- Job: back up the foot at the end of a stabilizing beam on a robot station, so that a sideways knock or a hard stop cannot push the foot's leg in under the beam.
- Datum: the floor, below the beam's end face.
- The beam is a 100 mm square steel tube with 4 mm wall and outside corners of 8 mm radius. Its underside is 49 mm above the floor.
- The foot's leg is an 8 mm steel plate, 100 wide, lying against the beam's end face and running down to the floor. Its back is flat from 20 mm above the floor upward; below that it curves away into the toe.
- Inward push at the foot: up to 0.65 kN.
- The foot alone must carry the weight, also on a slightly uneven floor.
- Indoors, wet-mopped floors. 300 a year.

The leg hangs 49 mm below the beam with nothing behind it. A solid block under the beam, flush with its end, closes that gap. I saw it from 40 mm square S235 bar, 100 mm long to match beam and leg, and weld it to the tube's underside.

At 40 mm high it covers all of the leg's flat back, from 20 to 49 mm above the floor, and ends 9 mm above the floor. That clearance keeps the weight on the foot where the floor is uneven.

The push of 0.65 kN over a contact of 100 x 29 mm is only 0.2 MPa, so strength does not set the section. Standard bar needs one cut at each end and no machining, and the 40 mm depth along the beam gives long side welds. These fill the grooves that the tube's rounded corners leave above the block.

The part in build123d (millimetres):

```python
"""Outrigger pad. z = 0 is its top face, on the beam's underside 49 mm above the floor; x runs across the beam, y along it, and the origin lies 20 mm in from the beam's end face."""

from build123d import *

BEAM = 100
BEAM_PAD = 40
OVER = 0.2
HIGH = (Align.CENTER, Align.CENTER, Align.MAX)
CUT = Mode.SUBTRACT


def pilot(h):
    """The diameter and the full depth to which a hole is drilled first."""
    if h.tap:
        return round((h.d - h.pitch) * 10 + 0.01) / 10, h.depth + 3 * h.pitch * h.blind
    return (h.d - 0.2, h.depth + 0.5 * h.blind) if h.ream else (h.d, h.depth)


def drill(*sets):
    for h in sets:
        r, (core, end) = h.d / 2, pilot(h)
        mouth = [(h.bore[0] / 2, OVER), (h.bore[0] / 2, -h.bore[1]), (r, -h.bore[1])] if h.bore else [(h.sink / 2 + OVER, OVER), (r, r - h.sink / 2)] if h.sink else [(r, OVER)]
        floor = [(core / 2, -h.depth), (core / 2, -end), (0, -end - 0.3 * core)] if h.blind else [(0, -h.depth)]
        tool = Solid.revolve(Face(Wire.make_polygon([(x, 0, z) for x, z in [(0, OVER), *mouth, (r, -h.depth), *floor]])), 360, Axis.Z)
        with Locations(*h.spots):
            add(tool, mode=CUT)


def bar(length, width, height, *sets):
    with BuildPart() as piece:
        Box(length, width, height, align=HIGH)
        drill(*sets)
    return piece.part


result = bar(BEAM, BEAM_PAD, BEAM_PAD)
```
